- Carries a heated sensor tube on top of a gas meter and seals its two ends to the meter's ports.
- Datum: the middle of the meter's flat deck, x along it, z up.
- Deck: ports at x = ±20, M3 threads at x = ±28, all at y = 0.
- O-rings: one a port, 3 × 1.5 mm, to be squeezed 20 to 28%.
- Tube ends: two steel sleeves with 3.025 mm shanks and heads 5.8 mm wide, 1 mm thick. The heads bear on the O-rings.
- Lid: 49 × 19 × 15 mm, held by two M2.5 × 20 screws at (-12, -7) and (12, 7).
- Terminal board: 15.5 × 18 × 0.8 mm, centred at y = -6, lying below the lid.
- Room: x from -31.8 to 38.3; y up to 9.85.
- Load: 6.9 bar under each O-ring, 19.5 N a port. Both tube ends must stay at one temperature.
- 1,500 a year.

Equal temperature at both tube ends decides the material. Aluminium conducts heat about ten times better than stainless steel, and the steel sleeves and O-rings keep it out of the gas. It is milled from flat bar.

The plate is 63 × 19 × 6 mm. That fits the room, matches the lid's width and gives the M2.5 screws 5 mm of thread.

Over each port is a 6 mm well, 2.15 mm deep. The sleeve's 1 mm head fills the bottom, which leaves 1.15 mm for the 1.5 mm O-ring: 23% squeeze, with the plate tight on the deck. Above it, 3.85 mm of 3 mm hole grips the shank.

The terminal board lies in a pocket 1 mm deep, 0.2 mm below the lid, with 0.2 mm of play round it. The pocket runs out through one long side, so the board's end stays reachable for leads. Its corners are round for the cutter.

CAD program (OpenSCAD, mm):

```openscad
// Sensor base.

$fn = 96;

M2_5 = 2.5;
CLEAR_M3 = 3.4;
SMALL_GLAND = 1.15;
CORNER = 1;
TAP_PITCH = 40;
BASE_L = 63;
BASE_W = 19;
BASE_T = 6;
BASE_SCREWS = [[-28, 0], [28, 0]];
FERRULE_D = 3;
FERRULE_HEAD_T = 1;
WELL_D = 6;
LID_SCREWS = [[-12, -7], [12, 7]];
TAG_L = 15.5;
TAG_W = 18;
TAG_T = 0.8;
TAG_Y = -6;
TAG_PLAY = 0.2;
eps = 0.01;

module chamfered_rectangle(l, w, c) {
    x = l / 2;
    y = w / 2;
    polygon([
        [x - c, -y], [x, -y + c], [x, y - c], [x - c, y],
        [-x + c, y], [-x, y - c], [-x, -y + c], [-x + c, -y]
    ]);
}

module rounded_rectangle(l, w, r) {
    offset(r = r) square([l - 2 * r, w - 2 * r], center = true);
}

module through_hole(d) {
    translate([0, 0, -eps]) cylinder(d = d, h = BASE_T + 2 * eps);
}

module base() {
    difference() {
        linear_extrude(BASE_T) chamfered_rectangle(BASE_L, BASE_W, CORNER);

        for (x = [-TAP_PITCH / 2, TAP_PITCH / 2]) translate([x, 0, 0]) {
            through_hole(FERRULE_D);
            translate([0, 0, -eps])
                cylinder(d = WELL_D, h = SMALL_GLAND + FERRULE_HEAD_T + eps);
        }

        for (p = BASE_SCREWS) translate(p) through_hole(CLEAR_M3);

        for (p = LID_SCREWS) translate(p) through_hole(M2_5);

        translate([0, TAG_Y, BASE_T - TAG_T - TAG_PLAY])
            linear_extrude(TAG_T + TAG_PLAY + eps)
                rounded_rectangle(TAG_L + 2 * TAG_PLAY, TAG_W + 2 * TAG_PLAY, 2 * CORNER);
    }
}

base();
```
